A ball nut drives each pump's piston and must not turn with its screw. This arm holds it and trips the home sensor. Origin: screw axis, at the underside of the nut's flange at mid-stroke.

The flange is 27 mm across, the nut below it 14 mm. Two M3 screws at x = ±10.5 mm come up through the flange into the piston. A fixed stainless pin, 5 mm across, stands at y = 25 mm. The sensor's slot at y = -33 mm runs along x and is 3.1 mm wide, from z = -16.5 down to -23.5 mm. The arm travels 11.5 mm down to home and 12 mm to either stop. The cylinder, 38 mm across, ends at z = 12.5 mm.

The motor gives at most 0.22 N m. The lead is 2 mm, the piston 30 mm; reversal play may cost under 5 µL. 600 a year.

Fork, nut seat and sensor flag all fit in one piece of 1.5 mm sheet, laser cut and bent once. Brass slides on the stainless pin without galling.

The arm is clamped under the nut's flange, so at the top stop it still clears the cylinder by 0.5 mm. A 14.2 mm hole fits round the nut.

The fork's slot is 5.2 mm wide, for 0.2 mm of play. At 25 mm radius that turns the nut 0.008 rad, which moves the piston 0.0025 mm, or 1.8 µL. The pin takes 0.22 N m / 25 mm = 8.8 N. Each prong is 3.4 mm wide and sees about 11 MPa, counted from the slot's bottom.

The flag is 5 mm wide and bent down, with 0.8 mm clear on each side in the sensor. At home it reaches 4.5 mm into the slot. At the lower stop its tip is still 2 mm above the slot's floor.

CAD program (build123d, mm):

```python
"""Guide arm. Here z = 0 is the sheet's underside, 1.5 mm below the brief's origin; its top lies against the nut's flange."""

from math import cos, radians, sin
from build123d import *

SHEET = 1.5
CLEAR = {2.5: 2.9, 3: 3.4, 4: 4.5}
NUT_D = 14
NUT_FLANGE = 27
NUT_SCREWS = 21
PIN_D = 5
PIN_Y = 25
FLAG_Y = -33
FLAG_W = 5
FLAG_L = 9.5
CUT = Mode.SUBTRACT


def polar(d, *angles, at=(0, 0)):
    return [(at[0] + d / 2 * cos(radians(a)), at[1] + d / 2 * sin(radians(a))) for a in angles]


NUT_HOLES = polar(NUT_SCREWS, 0, 180)


def arm_outline(tip):
    """The guide arm's flat, with the flag's tongue reaching to y = tip."""
    with BuildSketch() as s:
        Circle(NUT_FLANGE / 2 + 1.5)
        Rectangle(12, PIN_Y + 5, align=(Align.CENTER, Align.MIN))
        Rectangle(FLAG_W, -tip, align=(Align.CENTER, Align.MAX))
        Circle(NUT_D / 2 + 0.1, mode=CUT)
        with Locations((0, PIN_Y + 3)):
            SlotCenterToCenter(8, PIN_D + 0.2, rotation=90, mode=CUT)
        with Locations(*NUT_HOLES):
            Circle(CLEAR[3] / 2, mode=CUT)
    return s.sketch


ARM_BEND = FLAG_Y + 1.5 * SHEET

with BuildPart() as p:
    extrude(arm_outline(ARM_BEND), SHEET, dir=(0, 0, 1))
    with BuildSketch(Plane.YZ):
        with Locations((ARM_BEND, -SHEET)):
            Circle(2 * SHEET)
            Circle(SHEET, mode=CUT)
            Rectangle(2 * SHEET, 2 * SHEET, align=(Align.MAX, Align.MIN), mode=Mode.INTERSECT)
        with Locations((FLAG_Y, -SHEET)):
            Rectangle(SHEET, FLAG_L - 2 * SHEET, align=(Align.CENTER, Align.MAX))
    extrude(amount=FLAG_W / 2, both=True)

result = p.part
```
